- Position zero is the wrist's bend axis, x forward along the forearm, z up.
- The part shields the wrist's belt drive on a drinks-mixing robot from splashes, and must lift off for tensioning.
- It seats on a machined face 44 mm from the forearm's middle. Outline: radius 41 about (0, 0), radius 16 about (−124, ±22), and a hollow underside of radius 400 about (−85, −437).
- Three M3 threads, under recesses 6.4 wide and 1.2 deep: (−45, 33.5), (−45, −32.5), (−134, 0).
- Two pulleys, at x 0 and −102, reach 14 mm out of the face.
- When the arm folds, the upper arm's cheek passes close by the upper rear corner.
- Foam tape 1 mm thick lies in the joint.
- Moulds without slides; 400 pieces a year.

The pulleys set the depth. With a 2.5 mm wall and 1 mm of air over the shafts, the outside stands 17.5 mm from the face.

The cover is moulded in PC-ABS as a shell that rises from the rim and rolls into a flat front. The front's upper rear corner is drawn in to (−100, 8) with a radius of 12 mm, well inside the rim's corner, so that the upper arm's cheek can pass when the arm folds. The belt still fits beneath it.

Three screws hold it: one above, one below and one at the rear end. Each lies in a notch open toward the nearest edge, so the tool parts without slides and a straight key reaches the head. Pilots of 6 mm drop into the recesses with 0.4 mm of play for shrinkage. They keep the rim 0.7 mm off the casting, which compresses the tape evenly.

The part in CadQuery (millimetres):

```python
"""Left forearm cover."""

import math
import cadquery as cq

COVER_WALL = 2.5
CLEARANCE = {3: 3.4}
CROWN = [(0, 0, 3), (0.3, 0.06, 15), (0.58, 0.26, 35), (0.82, 0.58, 50), (1, 1, 60)]  # a cover's edge: rise, roll, slope
COVER_FLOOR = 2.5
COVER_PILOT = 6
COVER_SUNK = 1.2
COVER_NOTCH = 3.2
GASKET = 0.7
FORE_SEAM = 44
FORE = [(0, 0, 41), (-124, 22, 16), (-124, -22, 16), (-85, -437, -400)]
FORE_FACE = [(0, 0, 33), (-113, 18, 12), (-113, -18, 12), (-85, -430.5, -400)]
BELT_FACE = [FORE_FACE[0], (-100, 8, 12), *FORE_FACE[2:]]  # of the deeper left cover: its upper rear corner is drawn in, to pass the upper arm's cheek
BELT_COVER_DEPTH = 17.5
FORE_LEFT_SCREWS = [(-45, 33.5, 90), (-45, -32.5, -90), (-134, 0, 180)]  # x, z and the way the notch opens


def wrap(circles):
    """The arcs (start, middle, end) of a band laid anticlockwise round circles (x, y, r); it passes outside a negative r, which makes a hollow."""
    def normal(a, b):
        return math.atan2(b[1] - a[1], b[0] - a[0]) - math.acos((a[2] - b[2]) / math.dist(a[:2], b[:2]))

    arcs = []
    for before, c, after in zip([circles[-1], *circles], circles, [*circles[1:], circles[0]]):
        start, way = normal(before, c), math.copysign(1, c[2])
        sweep = way * ((way * (normal(c, after) - start)) % math.tau)
        arcs.append([(c[0] + c[2] * math.cos(start + k * sweep), c[1] + c[2] * math.sin(start + k * sweep)) for k in (0, 0.5, 1)])
    return arcs


def side(y):
    """The side view (x, z), at that y."""
    return cq.Workplane("XZ", origin=(0, y, 0))


def band(circles, y):
    """The outline of that band, in the side view at y."""
    first, *others = wrap(circles)
    outline = side(y).moveTo(*first[0]).threePointArc(first[1], first[2])
    for start, middle, end in others:
        outline = outline.lineTo(*start).threePointArc(middle, end)
    return outline.close()


def inset(circles, by):
    return [(x, y, r - by) for x, y, r in circles]


def between(first, second, t):
    return [tuple(u + t * (v - u) for u, v in zip(a, b)) for a, b in zip(first, second)]


def polar(radius, angle, centre=(0, 0)):
    return centre[0] + radius * math.cos(math.radians(angle)), centre[1] + radius * math.sin(math.radians(angle))


def crown(rim, face, y, height, wall=0):
    """A cover's body: it rises from the rim at y and rolls over into its flat face. With a wall, the room inside it."""
    sections = []
    for rise, roll, slope in CROWN:
        outline = inset(between(rim, face, roll), wall * math.cos(math.radians(slope)))
        at = y + rise * height - wall * (1 if rise == 1 else 0.2 if rise == 0 else math.sin(math.radians(slope)))
        sections.append(band(outline, at).val())
    return cq.Workplane(obj=cq.Solid.makeLoft(sections))


def flared(screw, r, start, end, below=0):
    """A boss or notch of radius r at start, widening by 1 degree toward end; it may run on below start."""
    x, z, opens = screw
    shape = [(x, z, r), (*polar(16, opens, (x, z)), r + 1)]
    wide = inset(shape, -(end - start) * math.tan(math.radians(1)))
    return band(wide, end).extrude(end - start + below, taper=1)


rim = FORE_SEAM + GASKET
high = BELT_COVER_DEPTH - GASKET  # deeper, for the belt
spots = [(x, z) for x, z, opens in FORE_LEFT_SCREWS]

# the room inside, less the screw bosses
room = crown(FORE, BELT_FACE, rim, high, COVER_WALL)
for screw in FORE_LEFT_SCREWS:
    room = room.cut(flared(screw, COVER_NOTCH + 2, rim, rim + 30, below=1))

shell = crown(FORE, BELT_FACE, rim, high).cut(room)

# the notches outside
for screw in FORE_LEFT_SCREWS:
    shell = shell.cut(flared(screw, COVER_NOTCH, rim + COVER_FLOOR, rim + 30))

# the pilots under the rim, and the holes from the notches down through them
pilots = side(rim).pushPoints(spots).circle(COVER_PILOT / 2).extrude(GASKET + COVER_SUNK)
holes = (
    side(rim + COVER_FLOOR + 1)
    .pushPoints(spots)
    .circle(CLEARANCE[3] / 2)
    .extrude(COVER_FLOOR + 1 + GASKET + COVER_SUNK)
)

result = shell.union(pilots).cut(holes)
```
